In a robot's forearm a hollow shaft carries torque from a gear behind the elbow to the reducer that rolls the wrist. All distances run from the stop inside the reducer's input toward the elbow.

- 0 to 20 mm: the input's inner spline, module 1.25, 38 teeth, pressure angle 20 degrees.
- 43 to 51 mm and 841 to 849 mm: lips of fixed seals for a 50 mm shaft.
- 851 to 903 mm: the gear's 50 H6 bore, with a 14 x 6 x 40 key centred at 877 mm.

A second shaft, a 30 mm tube, runs through this one at its own speed. The gap between them must be sealed at the reducer's end by a bought 30 x 40 x 7 lip seal.

Torque peaks at 190 N m and reverses; speed is 600 rpm at most. There is grease at both ends, and none may reach the space between. 300 a year.

The shaft is about 900 mm long but has work to do only at its ends. I start from precision tube in 42CrMo4, 50.8 mm outside and 38.1 inside. That leaves 4 mm round the inner tube, and the middle stays as drawn.

The front is turned to 49.96 mm and hobbed with a 20 mm spline. Behind it a groove, 44 mm across and 14 mm wide, lets the hob run out. This is the weakest ring, and 190 N m gives 26 MPa there. The bore is opened to 40 mm for 8 mm, to seat the lip seal.

The tail is ground to 50.035 mm and the gear shrunk on. The keyseat leaves only 2 mm of wall, so friction must carry the reversing torque, and the key just secures the gear.

Seal lips would wear soft steel. Both tracks are induction hardened and ground.

CAD program (build123d, mm):

```python
"""Roll shaft. z runs along its axis toward the elbow; the stop inside the reducer's input lies at z = -681."""

import math
from collections import namedtuple
from build123d import *

FOREARM_LENGTH = 1060
DRAFT = 1.5
LEAD_IN = 0.5
FIT, BACKLASH = 0.04, 0.08              # off a spigot or shaft that slides in; off each spur tooth
CUT = Mode.SUBTRACT


def up(z=0, x=0, y=0):
    return Plane((x, y, z), (1, 0, 0), (0, 0, 1))


def polar(radius, angle, x=0, y=0):
    return x + radius * math.cos(math.radians(angle)), y + radius * math.sin(math.radians(angle))


def chain(arcs):
    """The face inside a row of arcs (start, middle, end) that straight lines join; an arc may be a mere corner."""
    edges, points = [], [p for arc in arcs for p in arc]
    if sum(p.cross(q).Z for p, q in zip(points, points[1:] + points[:1])) < 0:
        arcs = [arc[::-1] for arc in arcs[::-1]]
    for (a, m, b), after in zip(arcs, arcs[1:] + arcs[:1]):
        if (a - b).length > 1e-6:
            edges.append(Edge.make_three_point_arc(a, m, b))
        if (b - after[0]).length > 1e-6:
            edges.append(Edge.make_line(b, after[0]))
    return Face(Wire(edges))


def corner_arcs(corners):
    """Start, middle and end of the rounding at each corner (x, y) or (x, y, radius)."""
    points, arcs = [Vector(*c[:2]) for c in corners], []
    for k, p in enumerate(points):
        radius = corners[k][2] if len(corners[k]) > 2 else 0
        u, v = (points[k - 1] - p).normalized(), (points[(k + 1) % len(points)] - p).normalized()
        half = math.acos(max(-1, min(1, u.dot(v)))) / 2
        leg = radius / math.tan(half) if radius else 0
        arcs.append((p + u * leg, p + (u + v).normalized() * (radius / math.sin(half) - radius) if radius else p, p + v * leg))
    return arcs


def outline(corners):
    return chain(corner_arcs(corners))


def oblong(x0, x1, y0, y1, radius=0):
    return outline([(x0, y0, radius), (x1, y0, radius), (x1, y1, radius), (x0, y1, radius)])


def disc(diameter, x=0, y=0):
    return Face(Wire.make_circle(diameter / 2, up(0, x, y)))


def spin(profile, plane=Plane.XY, mode=Mode.ADD):
    """Revolves a profile of (radius, height) about the plane's normal."""
    section = Plane(plane.origin, plane.x_dir, -plane.y_dir) * outline(profile)
    revolve(section, Axis(plane.origin, plane.z_dir), mode=mode)


def tapered(face, height, taper=DRAFT):
    solid = Solid.extrude_taper(face, (0, 0, abs(height)), taper)
    return solid if height > 0 else solid.mirror(Plane.XY)


def pad(face, plane, height, mode=Mode.ADD, taper=0):
    """Extrudes a sketch from a plane, backward if the height is negative."""
    if taper:
        add(plane * tapered(face, height, taper), mode=mode)
    else:
        extrude(plane * face, abs(height), dir=plane.z_dir * math.copysign(1, height), mode=mode)


Turned = namedtuple("Turned", "start outer inner grooves recesses", defaults=((), (), ()))
Gear = namedtuple("Gear", "module teeth start end")
Key = namedtuple("Key", "width height length sunk")  # DIN 6885, by the shaft's diameter; the low form on tubes
KEYS = {12: Key(4, 4, 36, 2.5), 22: Key(6, 6, 28, 3.5), 25: Key(8, 7, 25, 4), 30: Key(8, 5, 20, 3), 32: Key(10, 8, 28, 5), 35: Key(10, 8, 36, 5), 50: Key(14, 6, 40, 4)}
SHRINK = 0.035  # on a shaft whose gear is shrunk on, so that friction carries the reversing torque and the key only secures it


def contour(start, steps, side):
    """The (radius, z) of turned steps with their edges broken, but for drilled holes; side is 1 outside and -1 in a bore."""
    points, z = [], start
    for k, (diameter, end) in enumerate(steps):
        r, way = diameter / 2, side * LEAD_IN
        broken = r and (side > 0 or diameter > 19)
        first = broken and (k == 0 or side * (diameter - steps[k - 1][0]) > 2 * LEAD_IN)
        last = broken and (k == len(steps) - 1 or side * (diameter - steps[k + 1][0]) > 2 * LEAD_IN)
        points += [(r - way, z), (r, z + LEAD_IN)] if first else [(r, z)]
        points += [(r, end - LEAD_IN), (r - way, end)] if last else [(r, end)]
        z = end
    return points


def turn(body):
    """Revolves a turned body and cuts its grooves."""
    bore = contour(body.start, body.inner or ((0, body.outer[-1][1]),), -1)
    spin(contour(body.start, body.outer, 1) + bore[::-1])
    grooves(body)


def grooves(body):
    for diameter, z0, z1 in body.grooves:
        spin([(diameter / 2, z0), (diameter, z0), (diameter, z1), (diameter / 2, z1)], mode=CUT)
    for diameter, z0, z1 in body.recesses:
        pad(disc(diameter), up(z0), z1 - z0, CUT)


def flank(module, teeth, radius, backlash=BACKLASH):
    """Half the angle of an involute tooth at a radius."""
    involute, pressure = lambda angle: math.tan(angle) - angle, math.radians(20)
    base = module * teeth / 2 * math.cos(pressure)
    return math.degrees((math.pi / 2 - backlash / module) / teeth + involute(pressure) - involute(math.acos(min(1, base / radius))))


def tip(gear):
    return gear.module * (gear.teeth + 2)


def tooth_gaps(gear, backlash=BACKLASH, dedendum=1.25, overrun=0.5):
    """What lies between the teeth of a spur gear or spline; a tooth lies on +x."""
    m, n = gear.module, gear.teeth
    root = m * (n / 2 - dedendum)
    radii = (root, max(root + 0.6 * m, m * n / 2 * 0.94), m * n / 2, tip(gear) / 2 + 0.3)
    gaps = []
    for k in range(n):
        low, high = ([Vector(*polar(r, 360 * (k + at) / n + way * flank(m, n, r, backlash))) for r in radii] for at, way in ((0, 1), (1, -1)))
        gaps.append(chain([(low[0],) * 3, tuple(low[1:]), tuple(high[:0:-1]), (high[0],) * 3]))
    return [Solid.extrude(up(gear.start - overrun) * gap, (0, 0, gear.end - gear.start + 2 * overrun)) for gap in gaps]


def hob(gear):
    """Cuts the spline into the turned blank."""
    add(tooth_gaps(gear), mode=CUT)


def key_plane(shaft, z):
    """The floor of a keyseat on +x of a shaft, with its middle at z."""
    return Plane((shaft / 2 - KEYS[shaft].sunk, 0, z), (0, 0, 1), (1, 0, 0))


def key_shape(shaft):
    key = KEYS[shaft]
    return oblong(-key.length / 2, key.length / 2, -key.width / 2, key.width / 2, key.width / 2)


def keyseat(shaft, z):
    pad(key_shape(shaft), key_plane(shaft, z), KEYS[shaft].height, CUT)


BARREL_FRONT = -205
BARREL_REAR = 190
HUB_SEAL = (50, 72, 8)
REDUCER4_Z = 445
REDUCER4_X = FOREARM_LENGTH + BARREL_FRONT - REDUCER4_Z
ROLL_TUBE = (50.8, 38.1)
ROLL_SEAT = 50
GROUND_END = 64
HUB_BEARING_X = BARREL_REAR - 20
ROLL_TUBE_END = 222
HUB_SEAL_X = HUB_BEARING_X - HUB_SEAL[2] - 2
HOLLOW_STOP = (31, 37)
SPLINE, SPLINE_RELIEF, TUBE_SEAL = Gear(1.25, 38, 0, 20), (44, 14), (30, 40, 7)  # the relief's diameter and width
ROLL_NOSE, ROLL_TAIL = REDUCER4_X - HOLLOW_STOP[0] - FOREARM_LENGTH + 0.4, ROLL_TUBE_END - 0.4
ROLL_SPLINE, ROLL_KEY = SPLINE._replace(start=ROLL_NOSE, end=ROLL_NOSE + SPLINE.end), (HUB_BEARING_X + ROLL_TUBE_END) / 2
ROLL_TRACKS = (ROLL_SPLINE.end + SPLINE_RELIEF[1], ROLL_NOSE + GROUND_END), (HUB_SEAL_X - 10, HUB_BEARING_X)  # hardened and ground, under the two seals
ROLL_SHAFT = Turned(ROLL_NOSE, ((tip(SPLINE) - FIT, ROLL_TRACKS[0][1]), (ROLL_TUBE[0], ROLL_TRACKS[1][0]), (ROLL_SEAT + SHRINK, ROLL_TAIL)),
                    ((TUBE_SEAL[1], ROLL_NOSE + TUBE_SEAL[2] + 1), (ROLL_TUBE[1], ROLL_TAIL)), ((SPLINE_RELIEF[0], ROLL_SPLINE.end, ROLL_TRACKS[0][0]),))

with BuildPart() as part:
    turn(ROLL_SHAFT)
    keyseat(ROLL_SEAT, ROLL_KEY)
    hob(ROLL_SPLINE)

result = part.part
```
